A hand-held pistol grip is parked on a desk plate between uses, and this part receives its lower end and holds it there by magnet. Take the plate's top as height 0 and the front one of two M3 screws, which come up through the plate 14 mm apart fore and aft, as origin. The grip's end face is 24 mm wide and 26.8 mm deep with a 2 mm chamfer; its centre sits 8.6 mm in front of the origin and 12 mm up, and the grip leans 40° forward from vertical. An 8 × 3 mm magnet lies in that face, 2 mm forward of its centre. The grip leaves on an arc about a level axis 113 mm behind the origin and 74 mm up. It may be set down 2 mm off, or pushed with 8 N. Indoors, 300 a year.

The grip must find its place, stay there, and leave on an arc that is steeper than its own lean. I make a shallow raked cup, printed in PA12 powder: at 300 a year a mould for this slanted shape would not pay.

The cup clears the grip by 0.4 mm all round, inside a 2.4 mm wall. Its rim stands 3.5 mm above the sloping floor, and the front is cut level, 7.5 mm above the plate. A 1 mm flare at the mouth adds to the grip's 2 mm chamfer, so 3 mm of error is caught.

On its arc the grip drifts about 1 mm toward the back while it rises out of the cup. The back wall's inner face therefore stands 0.7 mm further off, measured level, which leaves that wall 1.9 mm thick. A magnet pocket 8.2 mm wide and 3 mm deep faces the grip's magnet. Two 4 mm holes from below take heat-set M3 inserts, because printed threads would wear with repeated screwing.

The part in FreeCAD (millimetres):

```python
"""Dock. The origin lies 78 mm in front of the front screw and 3 mm below the plate's top, on its underside; +y points to the back, +z up."""

import FreeCAD as App
import Part
from FreeCAD import Vector
from math import cos, radians, sin, sqrt, tan

PLATE_T = 3
GRIP_W = 24
GRIP_L = 35
GRIP_R = 8
GRIP_RAKE = 40
GRIP_FOOT_Y = 82
BUTT_Z, DOCK_RIM, DOCK_FRONT_Z, DOCK_WALL, DOCK_PLAY = 15, 3.5, 10.5, 2.8, 0.4
DOCK_FLARE = 1
DOCK_MAGNET, DOCK_SCREWS = (8, 3), [(0, 78), (0, 92)]
DOCK_INSERT = (3, 4)

RAKE = Vector(0, -sin(radians(GRIP_RAKE)), cos(radians(GRIP_RAKE)))  # up along the grip


def on_grip(z):
    """The frame on the grip's middle line at height z: +z up along it, +y toward the palm."""
    return App.Placement(Vector(0, GRIP_FOOT_Y - z * tan(radians(GRIP_RAKE)), z), App.Rotation(Vector(1, 0, 0), GRIP_RAKE))


BUTT = on_grip(BUTT_Z)


def grip_section(z, grow=0.0, back=0.0):
    y = on_grip(z).Base.y + back / 2
    half_l = (GRIP_L + back) / 2 + grow / cos(radians(GRIP_RAKE))
    x1 = GRIP_W / 2 + grow
    x0, y0, y1 = -x1, y - half_l, y + half_l
    r = GRIP_R + grow
    m = r * (1 - sqrt(0.5))  # from a corner's sides to the middle of its arc
    return Part.Face(Part.Wire([
        Part.LineSegment(Vector(x0 + r, y0, z), Vector(x1 - r, y0, z)).toShape(),
        Part.Arc(Vector(x1 - r, y0, z), Vector(x1 - m, y0 + m, z), Vector(x1, y0 + r, z)).toShape(),
        Part.LineSegment(Vector(x1, y0 + r, z), Vector(x1, y1 - r, z)).toShape(),
        Part.Arc(Vector(x1, y1 - r, z), Vector(x1 - m, y1 - m, z), Vector(x1 - r, y1, z)).toShape(),
        Part.LineSegment(Vector(x1 - r, y1, z), Vector(x0 + r, y1, z)).toShape(),
        Part.Arc(Vector(x0 + r, y1, z), Vector(x0 + m, y1 - m, z), Vector(x0, y1 - r, z)).toShape(),
        Part.LineSegment(Vector(x0, y1 - r, z), Vector(x0, y0 + r, z)).toShape(),
        Part.Arc(Vector(x0, y0 + r, z), Vector(x0 + m, y0 + m, z), Vector(x0 + r, y0, z)).toShape(),
    ]))


rim = BUTT.multVec(Vector(0, 0, DOCK_RIM))
knee = rim.y - (rim.z - DOCK_FRONT_Z) / tan(radians(GRIP_RAKE))
dock = grip_section(PLATE_T, DOCK_WALL).extrude(RAKE * 40)

# side profile, with the knee rounded
knee_r = 6
half = radians(GRIP_RAKE / 2)
t = knee_r * tan(half)
knee_front = Vector(-GRIP_W, knee - t, DOCK_FRONT_Z)
knee_mid = Vector(-GRIP_W, knee - t + knee_r * sin(half), DOCK_FRONT_Z + knee_r * (1 - cos(half)))
knee_back = Vector(-GRIP_W, knee + t * cos(radians(GRIP_RAKE)), DOCK_FRONT_Z + t * sin(radians(GRIP_RAKE)))
outline = Part.makePolygon([
    knee_back,
    Vector(-GRIP_W, 120, DOCK_FRONT_Z + (120 - knee) * tan(radians(GRIP_RAKE))),
    Vector(-GRIP_W, 120, 0),
    Vector(-GRIP_W, 40, 0),
    Vector(-GRIP_W, 40, DOCK_FRONT_Z),
    knee_front,
])
side = Part.Face(Part.Wire(outline.Edges + [Part.Arc(knee_front, knee_mid, knee_back).toShape()]))
dock = dock.common(side.extrude(Vector(2 * GRIP_W, 0, 0)))

# the top's outer edges, without the two lines across it at the knee
top_edges = [
    e for e in dock.Edges
    if all(v.Z > DOCK_FRONT_Z - 0.1 for v in e.Vertexes)
    and not (abs(e.CenterOfMass.x) < 0.01 and abs(e.CenterOfMass.y - knee) < 3)
]
dock = dock.makeFillet(1.2, top_edges)

# the cup, with room behind for the grip to swing out
above_butt = Part.makeBox(100, 100, 100, Vector(-50, -50, 0))
above_butt.Placement = BUTT
cup = grip_section(0, DOCK_PLAY, 0.7).extrude(RAKE * 60).common(above_butt)
dock = dock.cut(cup)
to_butt = BUTT.inverse()
rim_edges = [
    e for e in dock.Edges
    if to_butt.multVec(e.CenterOfMass).z > DOCK_RIM - 0.1
    and all(v.distToShape(cup)[0] < 0.01 for v in e.Vertexes)
]
dock = dock.makeChamfer(DOCK_FLARE, rim_edges)

dock = dock.cut(Part.makeCylinder((DOCK_MAGNET[0] + 0.2) / 2, DOCK_MAGNET[1], BUTT.multVec(Vector(0, -2, 0)), RAKE * -1))
for x, y in DOCK_SCREWS:  # for heat-set inserts
    dock = dock.cut(Part.makeCylinder((DOCK_INSERT[0] + 1) / 2, DOCK_INSERT[1] + 2, Vector(x, y, PLATE_T)))

result = dock
Part.show(result)
```
